The last spur wheel in a small toy gearbox slows a pinion by 3:1 and turns a 2 mm steel spindle. Take the wheel's underside as z = 0.
- Pinion: 10 teeth, module 0.5, 20°, shifted outward by 0.3 module. Its axis is 10 mm from the spindle, and it reaches from z = -0.4 to 3.6 mm.
- Directly above the pinion, on the same axis, is a larger wheel, 14.7 mm across, from z = 3.6 to 6.1 mm.
- Below, a fixed bush ends at z = -0.4 mm and the hub that turns in it at z = -0.2 mm; a fixed boss begins at z = 6.5 mm above.
- The spindle is knurled where this wheel sits, and must neither slip nor tilt in it.
- Duty: 318 rpm in play, 53 mN m for a moment when the motor stalls. Light grease, indoors.
- 100,000 a year.

A 3:1 step from 10 teeth means 30. They are shifted inward by 0.3 module, which cancels the pinion's shift and keeps the 10 mm centre distance. At stall the tooth force is 53 / 7.5 = 7.1 N. On a 3 mm face with a form factor of about 0.3 that is 7.1 / (3 × 0.5 × 0.3) = 16 MPa, little for acetal, which also runs well with light grease.

The larger wheel above decides the rest. It starts at z = 3.6 mm, so a 3 mm rim passes 0.6 mm beneath it. It also reaches within 10 - 7.35 = 2.65 mm of the spindle's axis, so the hub is 4.4 mm across and clears it by 0.45 mm.

The hub is 6.2 mm long, three times the shaft's diameter, to hold the wheel square. Its 1.92 mm bore is pressed on the knurl. The web is recessed by 1.25 mm from above to even out the walls. Injection moulding makes teeth and bore together.

CAD program (FreeCAD, mm):

```python
"""Output gear."""

import math

import FreeCAD as App
import Part
from FreeCAD import Vector

UP, DOWN = Vector(0, 0, 1), Vector(0, 0, -1)
CORE_DRAFT = 0.6
PRESS_D = 1.92
MODULE = 0.5
PRESSURE = 20
BACKLASH = 0.05
SHIFT = 0.3
PINION_TEETH = 10
OUTPUT_TEETH = 30
OUTPUT_Z = 33.6
GEAR_RIM = 2.2  # from the pitch circle to the web
GEAR_W = 2.5
GEAR_HUB_D = 4.2
OUTPUT_TOP = 39.8


def rod(d, start, way, length, draft=0):
    """A round bar, d across at its start, that widens by the draft."""
    if draft:
        return Part.makeCone(d / 2, d / 2 + length * math.tan(math.radians(draft)), length, start, way)
    return Part.makeCylinder(d / 2, length, start, way)


def pilot(d, mouth, way, depth, draft=CORE_DRAFT):
    """A cored hole with a lead-in. Seats for shafts go without draft."""
    return rod(d, mouth, way, depth, -draft).fuse(rod(d + 0.7, mouth, way, 0.7, -35))


def half_tooth(teeth, r, module):
    """Half the angle that a spur tooth takes at radius r. Pinions are shifted out, wheels in."""
    shift, pressure = SHIFT if teeth <= PINION_TEETH else -SHIFT, math.radians(PRESSURE)
    roll = math.acos(min(module * teeth / 2 * math.cos(pressure) / r, 1))
    return (math.pi / 2 + 2 * shift * math.tan(pressure) - BACKLASH / module) / teeth + math.tan(pressure) - pressure - math.tan(roll) + roll


def spur(teeth, module=MODULE):
    """An involute wheel's outline, with a tooth on +x."""
    shift, addendum = (SHIFT, 0.9) if teeth <= PINION_TEETH else (-SHIFT, 1)
    root, tip = module * (teeth / 2 + shift - 1.25), module * (teeth / 2 + shift + addendum)
    start = max(module * teeth / 2 * math.cos(math.radians(PRESSURE)), root + 0.1)
    middle = (2 * start + tip) / 3

    def point(k, r, hand):
        angle = 2 * math.pi * k / teeth + hand * half_tooth(teeth, max(r, start), module)
        return Vector(r * math.cos(angle), r * math.sin(angle), 0)

    edges = []
    for k in range(teeth):
        edges += [
            Part.LineSegment(point(k, root, -1), point(k, start, -1)).toShape(),
            Part.Arc(point(k, start, -1), point(k, middle, -1), point(k, tip, -1)).toShape(),
            Part.LineSegment(point(k, tip, -1), point(k, tip, 1)).toShape(),
            Part.Arc(point(k, tip, 1), point(k, middle, 1), point(k, start, 1)).toShape(),
            Part.LineSegment(point(k, start, 1), point(k, root, 1)).toShape(),
            Part.LineSegment(point(k, root, 1), point((k + 1) % teeth, root, -1)).toShape(),
        ]
    return Part.Face(Part.Wire(edges))


def bore(d, z0, z1):
    """A through hole with a lead-in at its lower end."""
    return pilot(d, Vector(0, 0, z0), UP, z1 - z0, 0)


def web_recess(teeth, top):
    """Cores a wheel out from above, down to its web."""
    return rod(MODULE * teeth - 2 * GEAR_RIM, Vector(0, 0, top), DOWN, GEAR_W / 2, -5)


gear = spur(OUTPUT_TEETH).extrude(Vector(0, 0, GEAR_W + 0.5))
gear = gear.cut(web_recess(OUTPUT_TEETH, GEAR_W + 0.5))
gear = gear.fuse(rod(GEAR_HUB_D + 0.2, Vector(0, 0, 1), UP, OUTPUT_TOP - OUTPUT_Z - 1, -CORE_DRAFT))
gear = gear.cut(bore(PRESS_D, 0, OUTPUT_TOP - OUTPUT_Z))

result = gear.removeSplitter()
Part.show(result)
```
